- 240 pieces a year, for the driven wheels of an indoor robot.
- Job: holds a wheel motor's fixed axle up in its seat and stops it from turning.
- Datum: the axle's centre. The axle is 16 mm thick, with a flat underneath, 6 mm below centre and 10.6 mm wide.
- The wheel arm above is 25 mm wide along the axle. Its underside lies 5.7 mm below centre and has two M6 threads, 16 mm before and behind the axle.
- A 5 mm flat bar, 50 mm long in the direction of travel, is held against the clamp's underside by the same two screws.
- Loads: 8 N m of motor torque about the axle; 295 N of wheel load, 52 mm outboard of the arm's middle.

The axle must be held by its flat alone, so the clamp has to touch the axle before it touches the arm. The arm's underside lies 0.3 mm higher than the flat, and a plain flat plate leaves that gap open.

Tightened to 4.5 N m, each M6 screw pulls with about 3.75 kN. The pair resists turning with 7,500 N × 5.3 mm = 40 N m, five times the motor's peak. The wheel's overhang adds under 1 kN.

Thickness follows from bending between the screws: 3,750 N × 13.4 mm on a section 25 mm wide and 10 mm thick gives 120 MPa, even without help from the bar below.

The outline is 25 × 50 mm with 5 mm corners, matching arm and bar, and has two 6.6 mm holes. It is laser-cut from S235, drilled, tumbled and zinc plated.

The model, in CadQuery:

```python
"""Axle clamp. Bears on the axle's flat; its screws take 4.5 N m.
Drawn upside down: z = 0 is the face on the flat, 6 mm below the axle's centre, and z points down; x runs along the axle."""

import cadquery as cq

SIDES = (1, -1)  # both ways from the middle
CLEAR = {2.5: 2.9, 3: 3.4, 4: 4.5, 5: 5.5, 6: 6.6, 8: 9}
CLAMP_T = 10
SWING_T = 25
CLAMP_LONG, CLAMP_BOLTS = 50, (0, 32)

CLAMP_HOLES = [(CLAMP_BOLTS[0], i * CLAMP_BOLTS[1] / 2) for i in SIDES]

clamp = (
    cq.Workplane("XY")
    .box(SWING_T, CLAMP_LONG, CLAMP_T, centered=(True, True, False))
    .edges("|Z")
    .fillet(5)
    .faces(">Z")
    .workplane(origin=(0, 0, CLAMP_T))
    .pushPoints(CLAMP_HOLES)
    .hole(CLEAR[6])
)

result = clamp
```
